A robot backs onto a dock and charges at 29 V and 3 A through two contacts on its tail, one for each pole. Please design the contact; 600 a year.

Both sit on an upright plastic block, 78 mm wide and 52 high. Their centres are 16 mm above and below the block's middle, and each lies in a recess 2 mm deep, with 0.3 mm of room all round. The block has holes for 2.9 mm countersunk tapping screws (head 5.5 mm) 30 mm left and right of each contact's centre. A lead comes through the block and is soldered to the contact's back, 12 mm off centre.

The dock's sprung shoes press on the front. The robot may park up to 30 mm off to either side and 5 mm high or low, and a shoe may slide along the contact while it settles. Nothing may snag it. The surface is wiped daily with disinfectant and must keep conducting.

Parking error sets the outline: ±30 mm sideways and ±5 in height ask for more than 60 x 10. The contact is 72 x 14 mm with 2 mm corner radii. That leaves 18 mm between the two poles.

It is a flat 3 mm copper plate, laser cut. Copper solders well, and 42 mm2 of it hardly notices 3 A. An 8 µm nickel coat keeps the face from tarnishing under disinfectant. The thickness lets the plate sit 2 mm deep in the block and still stand 1 mm proud, so the shoe meets metal first.

The screws lie within the shoe's path. Their 3.4 mm holes are therefore countersunk to 6.7 mm, much wider than the 5.5 mm heads. The heads' rims are blunted, and their 90 degree cones would run out to as much as 6.3 mm at the top, so in 5.9 mm countersinks the heads could stand 0.2 mm proud and snag a shoe. At 6.7 mm they lie at least 0.2 mm below the face. Tumbling takes off the burrs before plating.

The model, in CadQuery:

```python
"""Charging contact, laid on its back: on the robot X points up and Y to the left, and z = 0 is the face against the block."""

import cadquery as cq

SIDES = (1, -1)  # left, right
CLEAR = {3: 3.4, 4: 4.5, 5: 5.5, 6: 6.6}  # ISO 273 clearance holes
CONTACT_L = 72
CONTACT_W = 14
CONTACT_T = 3
CONTACT_SCREW = 30
COUNTERSINK = 6.7  # sinks the screws' heads, whose cones run out to 6.3, under the face


def across(x, y):
    return [(x, side * y) for side in SIDES]


contact = (
    cq.Workplane("XY")
    .box(CONTACT_W, CONTACT_L, CONTACT_T, centered=(True, True, False))
    .edges("|Z")
    .fillet(2)
    .faces(">Z")
    .workplane(origin=(0, 0, CONTACT_T))
    .pushPoints(across(0, CONTACT_SCREW))
    .cskHole(CLEAR[3], COUNTERSINK, 90)
)

result = contact
```
